- Lower half of a spraying drone's nose; keeps spray off the electronics and holds the camera.
- Datum: middle of the front frame beam; x right, y forward, z up.
- Upper cover: its rim runs 1 mm above z 0 through (±90, 181), (±161, 145), (±181, 80), (±204, 48); foam tape goes between.
- Frame beam: up to 430 mm wide, underside at z −30, front face at y 35. On that face, at x ±199, stand foam strips 8 mm wide and 6 mm thick, which seal against the cover's side walls.
- Deck: underside at z −32, M3 threads at (±96, −14), (±84, 116).
- Leg sockets begin at x ±134 behind y 0.
- Camera: body 83.4 × 25.4 mm, centred at z −23, looking forward and about 21° down; M3 threads 49 mm each side.
- Radio antenna: M3 from below at (−70, 150).
- Sun, pesticide, hosing; any water must run out. 300 a year.

Sun and washing point to ASA, moulded with 2.5 mm walls.

The cover is a tray 45 mm deep whose sides slope inward to the floor. The slope lets it leave the mould, and at the front it sets the camera's downward look. A side core forms the 84 × 26 mm camera window, and the two camera holes are drilled afterwards.

The walls are cut away behind y 39.5 to clear the beam; their edges squeeze its foam strips from 6 mm to about 4.5. A tongue 260 mm wide runs back beneath it between the leg sockets, with 4 mm to spare on each side, and reaches the rear pair of deck screws.

At each deck screw the floor rises as a hollow post to the deck. The screw clamps 2.5 mm of plastic against metal, and its head sits out of the way of stubble. Four 5 mm holes in the floor drain whatever gets past the foam.

CAD program (build123d, mm):

```python
"""Chin cover."""

import functools
import math
from collections import namedtuple
from build123d import *

Bore = namedtuple("Bore", "at way d depth kind blind fine", defaults=("drill", False, None))  # kind: drill, flat, tap or ream; fine: a pitch
PITCH = {3: 0.5, 4: 0.7, 5: 0.8, 6: 1.0, 8: 1.25, 10: 1.5}
LEAD_IN = 0.3
X, Y, Z = Vector(1, 0, 0), Vector(0, 1, 0), Vector(0, 0, 1)
BOTH = (1, -1)


def slope(angle):
    return math.tan(math.radians(angle))


RAIL_H = 60
CROSS_HALF = 225
FRAME_TOP = RAIL_H / 2
WEEP_D = 5
BELLY_WEEPS = [(s * 110, y) for s in BOTH for y in (4, 90)]
DRAFT, WALL = 1, 2.5
SHEET = 2
NOSE_BELT = [(90, 181), (161, 145), (181, 80), (204, 48)]
NOSE_FLOOR = [(83, 164), (150, 123), (172, 70), (198, 45)]
TAIL_BELT = [(104, 138), (172, 104), (188, 48)]
TAIL_FLOOR = [(98, 130), (164, 98), (183, 46)]
COVER_OPENING_Y = 39.5
BELLY = -45
CAMERA_Z, CAMERA_WINDOW, CAMERA_SCREW_X = -23, (84, 26), 49
DECK_Z = -FRAME_TOP - SHEET
BELLY_SCREWS = [(s * x, y) for x, y in ((96, -14), (84, 116)) for s in BOTH]
FLOOR_PORT = (0, 72)
FLOOR_PORT_D = 10
NOSE_WHIP, TAIL_WHIP = (-70, 150), (-60, 100)  # radio antennas, clear of the decks


def spot(frame, *point):
    return (frame * Pos(*point)).position


def heading(frame, way):
    return spot(frame, way) - frame.position


def facing(at, out):
    """A place whose z points along out, as a screw's head does."""
    return Plane(Vector(at), z_dir=Vector(out)).location


CHIN = (NOSE_BELT[0][1] - NOSE_FLOOR[0][1]) / -BELLY
CAMERA = Plane((0, NOSE_BELT[0][1] + CHIN * CAMERA_Z, CAMERA_Z), x_dir=-X, z_dir=(0, 1, -CHIN)).location


def rod(at, way, d, length):
    return Solid.make_cylinder(d / 2, length, Plane(Vector(at), z_dir=Vector(way)))


def taper(at, way, d0, d1, length):
    return Solid.make_cone(d0 / 2, d1 / 2, length, Plane(Vector(at), z_dir=Vector(way)))


def cut(*shapes):
    add(list(shapes), mode=Mode.SUBTRACT)


def outline(corners, plane=Plane.XY):
    """A sketch through corners (x, y) or (x, y, radius)."""
    with BuildSketch() as sketch:
        points = [tuple(c)[:2] for c in corners]
        Polygon(*(points if area(points) > 0 else points[::-1]), align=None)
        for x, y, radius in (c for c in map(tuple, corners) if len(c) == 3 and c[2]):
            fillet(sketch.vertices().sort_by_distance((x, y, 0))[0], radius)
    return plane * sketch.face()


def area(points):
    return sum(a[0] * b[1] - b[0] * a[1] for a, b in zip(points, [*points[1:], points[0]])) / 2


def whole(half):
    """A right half and its mirror image."""
    return [*half, *((-x, *rest) for x, *rest in reversed(half))]


def inset(points, by):
    """A polygon with each side moved inward."""
    corners, sense, moved = [Vector(p) for p in points], math.copysign(1, area(points)), []
    for before, here, after in zip([corners[-1], *corners], corners, [*corners[1:], corners[0]]):
        a, b = (Z.cross(side).normalized() * sense for side in (here - before, after - here))
        moved.append(tuple(here + (a + b) * (by / (1 + a.dot(b))))[:2])
    return moved


def level(z):
    return Plane.XY.offset(z)


def drill(bores):
    """Cuts holes. Threads are plain; a blind one has its core hole two pitches deeper; threads and fits have a lead-in."""
    holes = []
    for bore in bores:
        (at, way, d, depth, kind, blind, _), (core, deep) = bore, core_hole(bore)
        mouth = [(d / 2 + LEAD_IN, 0), (d / 2, LEAD_IN)] if kind in ("tap", "ream") else [(d / 2, 0)]
        point = [(core / 2, depth), (core / 2, deep), (0, deep + 0.3 * core)] if blind else [(0, depth)]
        holes.append(facing(at, way) * Solid.revolve(outline([(0, 0), *mouth, (d / 2, depth), *point], Plane.XZ), 360, Axis.Z))
    cut(*holes)


def pitch_of(bore):
    return bore.fine or PITCH[bore.d]


def core_hole(bore):
    """Diameter and depth of the drill that goes before a tap or reamer."""
    if bore.kind == "tap":
        return round(bore.d - pitch_of(bore) + 0.01, 1), bore.depth + 2 * pitch_of(bore)
    return bore.d - (0.2 if bore.d < 13 else 0.5) * (bore.kind == "ream"), bore.depth


def well(at, way, d, height, wall=0.0):
    """The drafted hollow in which a screw head sits on a floor at 'at'; with wall, its outside."""
    start = Vector(at) + Vector(way) * (WALL - wall)
    return taper(start, way, d + 2 * wall, d + 2 * wall + 2 * height * slope(DRAFT), height)


@functools.cache
def belly_body(nose, wall=0.0):
    """A lower cover as one solid; with wall, the room inside it. Its tongue runs between the leg sockets."""
    belt, floor = (NOSE_BELT, NOSE_FLOOR) if nose else (TAIL_BELT, TAIL_FLOOR)
    belt = whole([*belt, (belt[-1][0] - 5, 30), (130, 30), (130, -42)])
    floor = whole([*floor, (floor[-1][0] - 4, 31.5), (128.5, 31.5), (128.5, -40.5)])
    floor = [tuple(Vector(a) + (Vector(b) - Vector(a)) * (wall / -BELLY))[:2] for a, b in zip(floor, belt)]
    across = wall * math.hypot(1, CHIN)
    with BuildPart() as body:
        loft([outline(inset(floor, across), level(BELLY + wall)), outline(inset(belt, across))], ruled=True)
        cut(*(well((*p, DECK_Z), -Z, 7, 20, wall) for p in BELLY_SCREWS))
    return body.part


def belly_openings(nose):
    with BuildPart() as openings:
        extrude(outline([(-100, 1), (COVER_OPENING_Y, 1), (COVER_OPENING_Y - 0.5, -FRAME_TOP - 0.5), (-100, -FRAME_TOP - 0.5)], Plane.YZ), CROSS_HALF, both=True)
        add([rod((*p, DECK_Z + 1), -Z, 3.4, WALL + 1) for p in BELLY_SCREWS])
        holes = [(NOSE_WHIP, 3.4)] if nose else [(TAIL_WHIP, 3.4), (FLOOR_PORT, FLOOR_PORT_D)]
        add([rod((*p, BELLY), Z, d, WALL + 1) for p, d in holes + [(p, WEEP_D) for p in BELLY_WEEPS]])
    return openings.part


def camera_window():
    """The side core that forms the window in the chin."""
    with BuildPart() as window:
        with BuildSketch(Plane((0, CAMERA.position.Y - 10, CAMERA_Z + 0.5), x_dir=X, z_dir=Y)):
            RectangleRounded(*CAMERA_WINDOW, 3)
        extrude(amount=60, taper=-DRAFT)
    return window.part


CHIN_BORES = [Bore(spot(CAMERA, s * CAMERA_SCREW_X, 0, 0), heading(CAMERA, -Z), 3.4, WALL + 1) for s in BOTH]
nose = True

with BuildPart() as cover:
    add(belly_body(nose))
    cut(belly_body(nose, WALL))
    cut(belly_openings(nose))
    if nose:
        cut(camera_window())
        drill(CHIN_BORES)

result = cover.part
```
